Every second contact of a 26-way ribbon plug must carry up to 0.3 A from a soldered wire to a sprung contact in a servo drive's socket, and give its 1.0 mm core more room than the plug's 1.27 mm pitch allows. From the back of the insulator's plate, a slot 0.42 to 0.47 mm high and 0.62 to 0.67 mm wide leads 2.2 mm forward into an open groove that ends at 5.6 mm; behind the plate, a tail holder offers a backing face at 2.7 mm and a solder pocket from there to 5.6 mm, 1.1 mm wide, with its floor 1.3 mm further out than the slot's, while the contacts on either side run straight back. The contact goes in from behind and must stay put as the plug is pushed home in a dry bay; 48,000 are needed a year, and other cables may use it too.

At 1.27 mm pitch, 1.0 mm tails side by side would leave gaps of 0.27 mm, too little for soldering 1.0 mm cores. This contact therefore steps out by 1.3 mm at 45 degrees. The next tail at its own level is then 2.54 mm away, with a gap of 1.54 mm.

It is stamped from 0.3 mm phosphor bronze, which conducts only about a seventh as well as copper, but well enough for 0.3 A, and bends without cracking at an inside radius of 0.6 mm, twice its thickness. At 48,000 a year, and with other cables sharing it, a progressive die is reasonable. Gold over nickel keeps the sliding face clean.

The blade is 0.55 mm wide, so 0.3 A means 1.8 A/mm². Its tip narrows to 0.35 mm to find the slot. Two pairs of barbs, 0.8 mm across, bite about 0.07 mm into each side; they slope forward, so they slide in and resist coming out. A stop 1.5 mm wide rests on the holder's face and takes the push of plugging in.

CAD program (CadQuery, mm):

```python
"""Cranked contact. Z points forward, to the tip, and the back of the insulator's plate is at z = -7.1; Y points outward, the way the tail steps."""

import math

import cadquery as cq

RIBBON_NOSE_L = 4.5
RIBBON_DEPTH = 12.7
RIBBON_T = 0.4
FLAP_END = -9.8
CONTACT_PITCH = 1.27
CONTACT_T = 0.3
CONTACT_W = 0.55
CONTACT_TIP = -1.5
BARB_W = 0.8
TAIL_W = 1.0
TAIL_END = -16
TAIL_STOP = (1.5, 0.5)
CRANK, CRANK_Z, CRANK_R = 1.3, -7.6, 0.6  # every second contact steps up at 45 degrees
OUTER = (CRANK, -RIBBON_DEPTH)


def contact_edge(tier):
    """Half of a contact's outline, (across, along), from its solder tail past its stop and two barbs to its pointed tip."""
    half, front, stop = CONTACT_W / 2, -RIBBON_NOSE_L - RIBBON_T, FLAP_END + TAIL_STOP[1]
    barbs = [p for z in (front - 1.9, front - 1.1) for p in ((half, z), (BARB_W / 2, z + 0.1), (half, z + 0.6))]
    return [(TAIL_W / 2, tier[1]), (TAIL_W / 2, FLAP_END), (TAIL_STOP[0] / 2, FLAP_END), (TAIL_STOP[0] / 2, stop), (half, stop),
            *barbs, (half, CONTACT_TIP - 0.3), (half - 0.1, CONTACT_TIP)]


tier = OUTER

rise, middle, edge = tier[0], CONTACT_T / 2, contact_edge(tier)
miter = middle * math.tan(math.radians(22.5))  # shift of the bend corners on either side of the strip

# corners of the two bends, (y, z), with their radii
bends = [
    ((0, CRANK_Z - miter), CRANK_R + CONTACT_T),
    ((rise, CRANK_Z - rise - miter), CRANK_R),
    ((rise + CONTACT_T, CRANK_Z - rise + miter), CRANK_R + CONTACT_T),
    ((CONTACT_T, CRANK_Z + miter), CRANK_R),
]
corners = [p for p, _ in bends]

strip = (
    cq.Workplane("YZ")
    .polyline([(0, 0), *corners[:2], (rise, TAIL_END), (rise + CONTACT_T, TAIL_END), *corners[2:], (CONTACT_T, 0)])
    .close()
    .extrude(CONTACT_PITCH, both=True)
)
for (y, z), radius in bends:
    strip = strip.edges(cq.selectors.NearestToPointSelector((0, y, z))).fillet(radius)

outline = (
    cq.Workplane("XZ")
    .polyline(edge + [(-x, z) for x, z in edge[::-1]])
    .close()
    .extrude(2 * CRANK, both=True)
)

result = strip.intersect(outline)
```
